- Joins the right legs and the back of a chair to its pine seat.
- Datum: top of the front end, on the centreline; x outward, y rearward, z up.
- Seat underside: through the datum, falling 8° outward. Dovetail groove from y = 10 to the seat's rear edge (y = 440, outer end 9.5° forward): 9 deep, 14° flanks, floor 41 wide at y = 0, widening 1 in 300.
- Leg tenons: 31.95 by 50 mm, pegged (6 mm) 14 above the shoulder.
- Front shoulder: 42 square, y = 50, z = -55, foot 5° forward.
- Rear shoulder: 35 by 44, y = 303, z = -52, foot 11° rearward, 1.5° inward; 104 N·m.
- Back: 24 thick, parallel to the seat's rear edge, leaning 5° rearward; its 18 mm fork straddles this part, crotch at (8, 358, -18).
- Wedge behind: 21 mm from the back's front face, 14 thick, widening 5° outward; 1.8 kN.
- 200 yearly.

Every joint of this side meets here, so I use beech, routed from a planed bar in tilted jaws.

A bar 45 mm wide leaves nearly 6 mm beside the 32 mm sockets. At 57 mm deep, with the tongue above, it keeps 51 mm sockets blind. Over the 50 mm tenon the rear leg's moment presses 6 × 104,000/(32 × 50²) = 7.8 MPa at the edge. At the front leg the underside is cut square to it, and the rear leg's head is housed 5 mm deep.

The tongue is 0.08 mm tight, so on its 1 in 300 taper only the last 24 mm needs a mallet.

For the back I cut a notch from above and a housing in each side, which leaves a web 16 mm wide and at least 36 mm deep. The wedge load gives 1,800 × 27/3,456 + 1,800/576 = 17 MPa there. The notch's rear wall follows the wedge's taper. Behind it the bar runs on to the seat's edge, undercut by 20 degrees. The nose is an ogee.

The part in FreeCAD (millimetres):

```python
"""Batten right."""

from math import atan, cos, degrees, radians, tan

import FreeCAD as App
import Part
from FreeCAD import Vector

X, Y, Z = Vector(1, 0, 0), Vector(0, 1, 0), Vector(0, 0, 1)

RIGHT = 1
PLAY = 0.1  # on each face of a close wood fit
SEAT_T = 27
SEAT_D = 460
BATTEN_X, BATTEN_Y, BATTEN_W, BATTEN_H, BATTEN_EDGE_R = 158, 26, 45, 57, 2
TOE, SPLAY = 9.5, 8  # they converge rearward, and lean with their legs
NOSE, NOSE_SETBACK = [(6, 6), (0, -10), (12, -31)], 26  # ogee: y, z of its bulge
TAIL_CUT = 20  # the rear end fills its groove to the seat's edge, and is undercut below it
DOVETAIL_W, DOVETAIL_H, DOVETAIL_FLANK, DOVETAIL_Y, DOVETAIL_R = 41, 9, 14, 14, 15  # sliding dovetail
DOVETAIL_TAPER, DOVETAIL_TIGHT = 1 / 300, 0.08  # on its width: a mallet drives the last 24 mm, until the notch is flush with the mortise in the seat, through which the back passes
TONGUE_W, TONGUE_H = DOVETAIL_W + DOVETAIL_TIGHT - 2 * PLAY * tan(radians(DOVETAIL_FLANK)), DOVETAIL_H - PLAY
SOCKET_D = 32
TENON_L = 50
FRONT_Y, FRONT_RAKE = 50, 5
BLOCK_W = 42
REAR_T = 35
REAR_EDGE_R = 4
REAR_SPLAY = 6.5
REAR_Y, REAR_RAKE, REAR_HOUSED = 303, 11, 5  # rake, and depth of the shoulder's housing
REAR_W = 44
SOCKET_L = TENON_L + 1  # room for glue
PEG_D, PEG_Z = 6, 14
PEG_HOLE_D = PEG_D + PLAY  # a shop bores the tenon a little nearer its shoulder, so that the peg draws it tight
REAR_HOUSING = (REAR_T + 2 * PLAY, REAR_W + 4 * PLAY, REAR_EDGE_R)
BACK_Y, BACK_LEAN, BACK_T = 385, 5, 24  # lean against the seat, and thickness
FORK_X = 109
FORK_W = 18
CROTCH_Y = -43.5
WEB_W = FORK_W - 2  # room for the board to swell and shrink
BACK_WEDGE_W = 14
BACK_WEDGE_TAPER = 5
MORTISE_PLAY = 0.5  # all behind the back, in the seat's mortise and in the housings here, so that its painted fork passes
DADO_D = 3
BACK_IN_SEAT = App.Placement(Vector(0, BACK_Y, 0), App.Rotation(X, 90 - BACK_LEAN))
HEEL_Y = FRONT_Y + BLOCK_W / 2
FRONT_IN_BATTEN = (App.Placement(Vector(0, HEEL_Y, -BATTEN_H), App.Rotation(X, -FRONT_RAKE))
                   * App.Placement(Vector(0, -BLOCK_W / 2, 0), App.Rotation()))
REAR_IN_BATTEN = (App.Placement(Vector(0, REAR_Y, REAR_HOUSED - BATTEN_H + TENON_L / 2), App.Rotation(Y, SPLAY - REAR_SPLAY))
                  * App.Placement(Vector(0, 0, -TENON_L / 2), App.Rotation(X, REAR_RAKE)))


def groove_in_seat(side):
    return App.Placement(Vector(side * BATTEN_X, BATTEN_Y, -SEAT_T), App.Rotation(Z, side * TOE))


def batten_in_seat(side):
    return groove_in_seat(side) * App.Placement(Vector(0, 0, 0), App.Rotation(Y, -side * SPLAY))


def batten_end(side):
    return (batten_in_seat(side).inverse()
            * App.Placement(Vector(0, SEAT_D, DOVETAIL_H - SEAT_T), App.Rotation(X, 90 - TAIL_CUT)))


def notch_floor(side):
    """Where the crotch of a fork stands, in its batten's coordinates: y runs rearward from the back's front face."""
    return (batten_in_seat(side).inverse() * BACK_IN_SEAT
            * App.Placement(Vector(side * FORK_X, CROTCH_Y, 0), App.Rotation(X, -90)))


def peg_in_batten(leg_in_batten):
    """Square through the batten, where it crosses the leg's axis."""
    point = leg_in_batten.multVec(Vector(0, 0, PEG_Z))
    return point.y, point.z


def dovetail_outline(start, width, inset, z):
    """From its rounded front end to beyond the seat's rear edge; width holds at the batten's nose."""
    flare = atan(DOVETAIL_TAPER / 2)
    y = start + DOVETAIL_R
    x = (width + y * DOVETAIL_TAPER) / 2 - DOVETAIL_R / cos(flare)
    radius = DOVETAIL_R - inset
    left = Part.makeCircle(radius, Vector(-x, y, z), Z, 180 + degrees(flare), 270)
    right = Part.makeCircle(radius, Vector(x, y, z), Z, 270, 360 - degrees(flare))
    left_start, left_end = [left.valueAt(u) for u in (left.FirstParameter, left.LastParameter)]
    right_start, right_end = [right.valueAt(u) for u in (right.FirstParameter, right.LastParameter)]
    run = SEAT_D * DOVETAIL_TAPER / 2
    front = Part.makeLine(left_end, right_start)
    rear = Part.makePolygon([
        right_end,
        right_end + Vector(run, SEAT_D, 0),
        left_start + Vector(-run, SEAT_D, 0),
        left_start,
    ])
    return Part.Wire([left, front, right, *rear.Edges])


def batten_line():
    """Nose and underside, seen from the side. From chin to heel it is square to the front leg."""
    chin = Vector(0, NOSE_SETBACK, (HEEL_Y - NOSE_SETBACK) * tan(radians(FRONT_RAKE)) - BATTEN_H)
    brow, bulge, throat = [Vector(0, y, z) for y, z in NOSE]
    upper = Part.Arc(brow, bulge, throat).toShape()
    # The lower arc leaves the upper one tangentially
    tangent = upper.tangentAt(upper.LastParameter)
    length = (chin - throat).Length
    chord = (chin - throat) * (1 / length)
    middle = throat + (tangent + chord) * (length / 2 / (1 + tangent.dot(chord)))
    lower = Part.Arc(throat, middle, chin).toShape()
    underside = Part.makePolygon([chin, Vector(0, HEEL_Y, -BATTEN_H), Vector(0, SEAT_D, -BATTEN_H)])
    return [upper, lower, *underside.Edges]


def wedge_width(x):
    """Of a back wedge, so far outward from the middle of its fork."""
    return BACK_WEDGE_W + x * tan(radians(BACK_WEDGE_TAPER))


def notch_corners():
    """The notch across the right batten, seen along the back: the prong stands in front, the wedge behind it."""
    return [(-BATTEN_W, 0), (BATTEN_W, 0), *[(x, BACK_T - DADO_D + wedge_width(x)) for x in (BATTEN_W, -BATTEN_W)]]


top = App.Placement(Vector(0, 0, 0), App.Rotation(Y, SPLAY))
rear_and_top = Part.makePolygon([
    Vector(0, SEAT_D, -BATTEN_H),
    Vector(0, SEAT_D, NOSE[0][1]),
    Vector(0, *NOSE[0]),
])
profile = Part.Face(Part.Wire([*batten_line(), *rear_and_top.Edges]))
profile.translate(Vector(-BATTEN_W / 2, 0, 0))
batten = profile.extrude(Vector(BATTEN_W, 0, 0))
batten = batten.makeFillet(BATTEN_EDGE_R, [e for e in batten.Edges if e.BoundBox.XLength < 1])
above = Part.makeBox(3 * SEAT_D, 3 * SEAT_D, BATTEN_H, Vector(-1.5 * SEAT_D, -1.5 * SEAT_D, 0))
above.Placement = top
batten = batten.cut(above)

# Tapered dovetail tongue
tongue = Part.makeLoft([
    dovetail_outline(DOVETAIL_Y, TONGUE_W, TONGUE_H * tan(radians(DOVETAIL_FLANK)), 0),
    dovetail_outline(DOVETAIL_Y, TONGUE_W, 0, TONGUE_H),
], True, True)
tongue.Placement = top
batten = batten.fuse(tongue)
behind = Part.makeBox(3 * SEAT_D, 3 * SEAT_D, SEAT_D, Vector(-1.5 * SEAT_D, -1.5 * SEAT_D, -SEAT_D))
behind.Placement = batten_end(RIGHT)
batten = batten.cut(behind).removeSplitter()

# Notch for the prong and its wedge, and a housing in each side for the tines
corners = [Vector(x, y, 0) for x, y in notch_corners()]
notch = Part.Face(Part.makePolygon([*corners, corners[0]])).extrude(Vector(0, 0, BATTEN_H))
notch.Placement = notch_floor(RIGHT)
batten = batten.cut(notch)
for x in (-WEB_W / 2 - BATTEN_W, WEB_W / 2):
    tine_housing = Part.makeBox(BATTEN_W, BACK_T + MORTISE_PLAY, BATTEN_H, Vector(x, 0, -BATTEN_H))
    tine_housing.Placement = notch_floor(RIGHT)
    batten = batten.cut(tine_housing)

# Housing for the rear leg, and both sockets
housing_w, housing_h, housing_r = REAR_HOUSING
rear_housing = Part.makeBox(housing_w, housing_h, BATTEN_H, Vector(-housing_w / 2, -housing_h / 2, -BATTEN_H))
rear_housing = rear_housing.makeFillet(housing_r, [e for e in rear_housing.Edges if e.BoundBox.ZLength > 1])
rear_housing.Placement = REAR_IN_BATTEN
batten = batten.cut(rear_housing)
for leg_in_batten in (FRONT_IN_BATTEN, REAR_IN_BATTEN):
    socket = Part.makeCylinder(SOCKET_D / 2, SOCKET_L)
    socket.Placement = leg_in_batten
    batten = batten.cut(socket)
for leg_in_batten in (FRONT_IN_BATTEN, REAR_IN_BATTEN):
    y, z = peg_in_batten(leg_in_batten)
    batten = batten.cut(Part.makeCylinder(PEG_HOLE_D / 2, BATTEN_W, Vector(-BATTEN_W / 2, y, z), X))

result = batten.removeSplitter()
Part.show(result)
```
